Two light lines have to follow the fork carriage up and down, and this part holds both: a height sensor's wire and the carriage's sensor cable.

It is welded to the top edge of a carriage plate that spans 164 to 184 mm from the truck's middle; call that edge z = 0. The wire hangs straight down 276 mm from the middle and ends in an M4 stud 6 mm long. The cable comes down from above at 376 mm, through a gland with an M12 × 1.5 thread, also 6 mm long. Both lie on one line across the truck.

The mast's rails pass 26 mm behind that line, and the forks' hooks stand 80 mm ahead of it. The lines pull with some 30 N at most, but assume that a fitter will lean on the end with 200 N.

Indoors, constant travel. 40 a year.

A fitter's hand governs here, not the lines. The arm's end stands 208 mm out from the carriage plate, so 200 N makes 42 N m at the weld. A flat arm 40 × 8 mm has a section modulus of 427 mm³ and sees 98 MPa, which S355 takes easily.

The width also suits the room: 20 mm each side of the line leaves 6 mm to the passing rails. The arm is 228 mm long. It covers the carriage plate's full 20 mm for welding and runs 16 mm past the gland.

It is laser cut from plate with 4 mm corners, and needs no bend because both lines hang at the height of the plate's top edge. The 8 mm thickness gives both threads, M4 and M12 × 1.5, their full 6 mm of engagement, so neither needs a nut underneath.

The model, in OpenSCAD:

```openscad
// Lead arm. Takes the height sensor's wire and the carriage's lead.

$fn = 96;

GLAND = [12, 1.5];
PULLEY_Y = 376;
WIRE_Y = 276;
CARRIAGE_Y = 184;
CARRIAGE_T = 20;
LEAD_ARM = [40, 8];

eps = 0.01;

// A rectangle by its edges.
module span(u0, u1, v0, v1, r = 0) {
    offset(r = r)
        translate([u0 + r, v0 + r])
            square([u1 - u0 - 2 * r, v1 - v0 - 2 * r]);
}

module holes(d, places) {
    for (p = places)
        translate([p[0], p[1], -eps])
            cylinder(d = d, h = LEAD_ARM[1] + 2 * eps);
}

module arm() {
    difference() {
        linear_extrude(height = LEAD_ARM[1])
            span(-LEAD_ARM[0] / 2, LEAD_ARM[0] / 2, -PULLEY_Y - 16, CARRIAGE_T - CARRIAGE_Y, 4);
        holes(GLAND[0], [[0, -PULLEY_Y]]);
        holes(4, [[0, -WIRE_Y]]);
    }
}

arm();
```
